The shaft joins a motor's rotor to a sun gear. Heights are from its front end.
- Sun gear: shank 3.025 mm, 6 mm long, enters the front end and must run true to the bearings.
- Planet carrier: its 10 mm bore surrounds the shaft up to 4.6.
- Rotor web: aluminium, 7 mm bore, from 4.9 to 7.6, fitted from the rear.
- Two 5 mm bore bearings, from 7.9 to 11.9 and 12.7 to 16.7, already in the housing when the shaft goes in. Their inner rings are 7.6 mm across. No fitting force may pass through the balls.
- Behind them: a 0.2 mm shim, then a 0.6 mm clip for a 3.2 mm groove.
- Encoder magnet's holder: sits at 18.5, with a 1.46 mm stub 2.5 mm long.
- 0.62 N·m at stall, up to 2,280 rpm.
- 3,000 a year.

No press force may cross the bearings, so the shaft must slide through them and be bonded. That sets the order of diameters, large at the front and small at the rear: an 8 mm head, a knurled 7.15 mm press seat for the web and a 4.98 mm journal.

The web's seat carries the full 0.62 N·m. Smooth, at 7.03 mm, in a 7.015 mm bore and 70 °C warmer, it would grip the aluminium web with only about 0.6 N·m. So the seat has a straight knurl of 45 grooves, raised from 7 mm to 7.15 mm over its crests, which then still bite over 0.06 mm deep into the web all round. Along 2.2 mm of seat, 0.62 N·m presses them against the aluminium with only about 30 N/mm². I roll the knurl before the hole inside it is drilled, so that the rolling can't squeeze the hole.

A 6.2 mm shoulder in front of the journal touches only the bearing's inner ring. The clip and shim close the other end.

I turn it from quenched and tempered 42CrMo4, which takes the heavy press of the sun's shank without later hardening. The hole for the shank is reamed to 3 mm, 6.6 mm deep, and at least 1.8 mm of wall is left round it, under the knurl's grooves. The journal is ground true to that hole, so the sun follows the bearings.

The clip groove leaves 0.85 mm round the 1.5 mm hole for the magnet holder. That is acceptable because no drive torque passes there.

The part in CadQuery (millimetres):

```python
"""Rotor shaft."""

import cadquery as cq

EDGE = 0.3
FINE_EDGE = 0.2
BEARING_BOND = 0.02
KNURL_RISE, KNURL_DEPTH, KNURL_GROOVES = 0.15, 0.2, 45  # rise on the diameter; rolled at a pitch of 0.5
PLANET_W, PLANET_FLOAT = 4, 0.1
SHANK_D = 3
SHANK_REAM = 6.6
SHANK_DRILL = (2.8, 7.2)
OUTPUT_BEARING = (25, 32, 4)
ROTOR_BEARING = (5, 13, 4)
ROTOR_BEARING_GAP = 0.8
WASHER_T = 0.2
SHIM_T = 0.2
CARRIER_SHIM_T = 0.1
CLIP_GROOVE_D = 3.2
CLIP_T = 0.6
CLIP_PLAY = 0.05
FLANGE_T = 1
LEG_H = PLANET_W + 2 * WASHER_T + PLANET_FLOAT
CAGE_COLLAR_T = 0.8
WEB_T = 0.8
WEB_RIM_H = 1.8
FINGER_H = 1
WEB_H = WEB_T + WEB_RIM_H + FINGER_H
SHAFT_HEAD_D, SEAT_D, ABUTMENT_D, RUN_GAP = 8, 7, 6.2, 0.3
SHAFT_END = 1
STUB_D = 1.5
STUB_HOLE = 3
CAGE_Z = FLANGE_T + OUTPUT_BEARING[2]
LEG_TOP = CAGE_Z + LEG_H
RETAINER_TOP = LEG_TOP + OUTPUT_BEARING[2]
SHAFT_Z = LEG_TOP + RUN_GAP
CAGE_TOP = RETAINER_TOP + CARRIER_SHIM_T + CAGE_COLLAR_T
WEB_Z = RETAINER_TOP + RUN_GAP
LOW_BEARING_Z = WEB_Z + WEB_H + RUN_GAP
HIGH_BEARING_TOP = LOW_BEARING_Z + 2 * ROTOR_BEARING[2] + ROTOR_BEARING_GAP
CLIP_Z = HIGH_BEARING_TOP + SHIM_T
SHAFT_TOP = CLIP_Z + CLIP_T + SHAFT_END
DISH_H = CAGE_TOP + RUN_GAP - WEB_Z
SHAFT_L, SHAFT_HEAD, SEAT_L = SHAFT_TOP - SHAFT_Z, WEB_Z + DISH_H - SHAFT_Z, WEB_H - DISH_H


def section(*corners):
    """Half section of a turned piece, from (diameter, z) corners."""
    return cq.Workplane("XZ").polyline([(d / 2, z) for d, z in corners]).close()


seat_d, journal_d = SEAT_D + KNURL_RISE, ROTOR_BEARING[0] - BEARING_BOND
seat_top, abutment, groove = SHAFT_HEAD + SEAT_L, LOW_BEARING_Z - SHAFT_Z, CLIP_Z - SHAFT_Z
shaft = section(
    (0, 0), (SHAFT_HEAD_D - 2 * EDGE, 0), (SHAFT_HEAD_D, EDGE), (SHAFT_HEAD_D, SHAFT_HEAD), (seat_d, SHAFT_HEAD),
    (seat_d, seat_top - EDGE), (seat_d - 2 * EDGE, seat_top), (ABUTMENT_D, seat_top),
    (ABUTMENT_D, abutment), (journal_d, abutment), (journal_d, groove - CLIP_PLAY), (CLIP_GROOVE_D, groove - CLIP_PLAY),
    (CLIP_GROOVE_D, groove + CLIP_T), (journal_d, groove + CLIP_T), (journal_d, SHAFT_L - FINE_EDGE),
    (journal_d - 2 * FINE_EDGE, SHAFT_L), (0, SHAFT_L),
).revolve(360, (0, 0), (0, 1))

# The straight knurl's crests bite into the web's bore
knurl = (
    cq.Workplane("XY", origin=(0, 0, SHAFT_HEAD))
    .polarArray(seat_d / 2, 0, 360, KNURL_GROOVES)
    .polygon(4, 2 * KNURL_DEPTH)
    .extrude(SEAT_L)
)
shaft = shaft.cut(knurl)

shaft = (
    shaft.faces("<Z").workplane(origin=(0, 0, 0))
    .cboreHole(SHANK_DRILL[0], SHANK_D, SHANK_REAM, SHANK_DRILL[1])
    .faces("<Z").edges(cq.selectors.RadiusNthSelector(0)).chamfer(FINE_EDGE)
    .faces(">Z").workplane(origin=(0, 0, SHAFT_L))
    .hole(STUB_D, STUB_HOLE)
)

result = shaft
```
